- Upright rib across a cargo drone's frame, at either end of its tank and wing bays. It carries two roof rails and steadies a cargo hoist.
- Datum: centre line, top of the cross tube that it is welded to (711 mm long, between 25 mm side tubes whose tops are flush with it).
- Rails: 25 mm square, centres y ±220, undersides z 189.5. At the rear they pull up with 1.1 kN each.
- Hoist: four M6 at y ±18, z 21 and 57. Brackets below bear its weight; the top screws pull with about 300 N.
- Tank buffers, front only: M8 at y ±300, z 32.
- Cable grommets: 25 mm, at y ±362, z 24.
- Firewall, rear only: M5 at (±290, 15) and (±150, 178).
- Canopy nut plates, front only: 50 mm long at y ±150, screw tips down to z 208.
- Skin inside: y ±417 up to z 37, then sloping in to y ±281 at z 212; roof z 214.
- Skin lugs, front only: 3 mm thick and 26 mm wide, welded on the top edge at y ±254.
- 80 a year.

All neighbours meet the rib in one upright plane, so it is a flat 3 mm sheet of S355, cut by laser and welded along its foot. One shape with every hole serves both ends.

A large window leaves only what carries load. A stub rises in the middle to z 80 for the hoist's screws. A limb about 37 mm wide runs up each side to the rails. The window's floor steps up round the buffer holes.

The narrowest place above the welded foot is under a rail, where about 26 mm remain. The rail's 1.1 kN acts about 50 mm from the limb: 55 N·m on 26 × 3 mm is 163 MPa, under half the yield.

The rails lie in open pockets, so they can be lowered in from above after the ribs are welded. Two notches in the top edge, down to z 206, clear the canopy's screw tips by about 2 mm.

The part in build123d (millimetres):

```python
"""End arch. The first and the last one, each with a hoist; the notches clear the canopy's nut plates.

x runs across the frame and y up from the ground: the top of the cross tube is at y = 790.
"""

import math
from build123d import *

SIDES = (-1, 1)
CLEAR = {3: 3.4, 4: 4.5, 5: 5.5, 6: 6.6, 8: 9, 10: 11, 12: 13, 16: 17.5}  # clearance holes, ISO 273


def tan(degrees):
    return math.tan(math.radians(degrees))


WALL = 2.5
BELT_Z = 828
EAVE_Y = 282
EAVE_Z = 1005
ROOF_Y = 240
ROOF_Z = 1007
HINGE_L = 50
ROOF_FALL = math.degrees(math.atan2(ROOF_Z - EAVE_Z, EAVE_Y - ROOF_Y))
CANOPY_HINGE_Y = 150
TUBE = (25, 1.2)
HALF = TUBE[0] / 2
TRUSS_Y = 368
DECK_Z = 790
OUTER_Y = TRUSS_Y + HALF
ROOF_RAIL_Y = 220
ROOF_RAIL_Z = ROOF_Z - WALL - HALF
ARCH_T = 3
LUG_T = 3
HANG_T = 8
HANG_Y = ROOF_RAIL_Y - HALF - HANG_T / 2
DECK_T = 1
DECK_TOP = DECK_Z + DECK_T
LOOM_Y, LOOM_Z, LOOM_HOLE = 362, 814, 25
FIREWALL_SCREWS = ((290, 805), (150, 968))
ARCH_EDGE = ((OUTER_Y, DECK_Z), (402, 812), (402, BELT_Z), (268, ROOF_Z - WALL - LUG_T - (268 - ROOF_Y) * tan(ROOF_FALL)))
END_ARCH_WINDOW = ((42, 870), (72, 812), (258, 812), (276, 853), (334, 853), (258, 952), (170, 955), (90, 968))
HOUSING = (90, 70, 76)
WINCH_Z = DECK_TOP + HOUSING[2] / 2
WINCH_SCREWS = (18, 18)
TANK_BUFFER_AT = (300, 822)


def holes(d, points):
    with Locations(*points):
        Circle(d / 2, mode=Mode.SUBTRACT)


def corners(x, y):
    return [(a * x, b * y) for a in SIDES for b in SIDES]


def both(points):
    """Points, and their mirror images across the second axis."""
    return [(s * u, v) for s in SIDES for u, v in points]


def outline(points, radius=0, mode=Mode.ADD):
    """A polygon with rounded corners: one radius for all, or one for each."""
    radii = radius if isinstance(radius, (list, tuple)) else [radius] * len(points)
    area = sum(a[0] * b[1] - a[1] * b[0] for a, b in zip(points, [*points[1:], points[0]]))
    with BuildSketch() as sketch:
        Polygon(*(points if area > 0 else points[::-1]), align=None)
        rounded(sketch, points, radii)
    add(sketch.sketch, mode=mode)


def symmetric(half, radius=0, mode=Mode.ADD):
    """The outline that is given by its right half."""
    radii = list(radius) if isinstance(radius, (list, tuple)) else [radius] * len(half)
    outline([*half, *[(-u, v) for u, v in half[::-1]]], radii + radii[::-1], mode)


def rounded(sketch, points, radii):
    for point, radius in zip(points, radii):
        if radius:
            fillet(sketch.vertices().sort_by_distance(point)[0], radius)


def winch_screws(y):
    return [(y + u, WINCH_Z + v) for u, v in corners(*WINCH_SCREWS)]


def rib(winches):
    """A rib that stands on a cross tube, and carries the roof rails and the winches at these places.

    The rails' pockets are 10 wider inboard, for the wing's hang plates, which only the frame's middle rib has.
    """
    outer, inner, under = ROOF_RAIL_Y + HALF + 0.2, HANG_Y - HANG_T / 2 - 2, ROOF_RAIL_Z - HALF
    with BuildSketch() as sketch:
        symmetric([*ARCH_EDGE, (outer, ARCH_EDGE[-1][1] + (ARCH_EDGE[-1][0] - outer) * tan(ROOF_FALL)), (outer, under), (inner, under), (inner, ROOF_Z - 5)], (0, 5, 10, 10, 1, 0, 1, 3))
        holes(CLEAR[6], [point for y in winches for point in winch_screws(y)])
        holes(LOOM_HOLE, both([(LOOM_Y, LOOM_Z)]))
        holes(CLEAR[8], both([TANK_BUFFER_AT]))
    return sketch.sketch


with BuildPart() as part:
    with BuildSketch():
        add(rib((0,)))
        symmetric(END_ARCH_WINDOW, (12, 20, 20, 12, 10, 30, 60, 60), Mode.SUBTRACT)
        with Locations(*both([(CANOPY_HINGE_Y, ROOF_Z)])):
            RectangleRounded(HINGE_L + 8, 22, 3, mode=Mode.SUBTRACT)
        holes(CLEAR[5], both(FIREWALL_SCREWS))
    extrude(amount=ARCH_T)

result = part.part
```
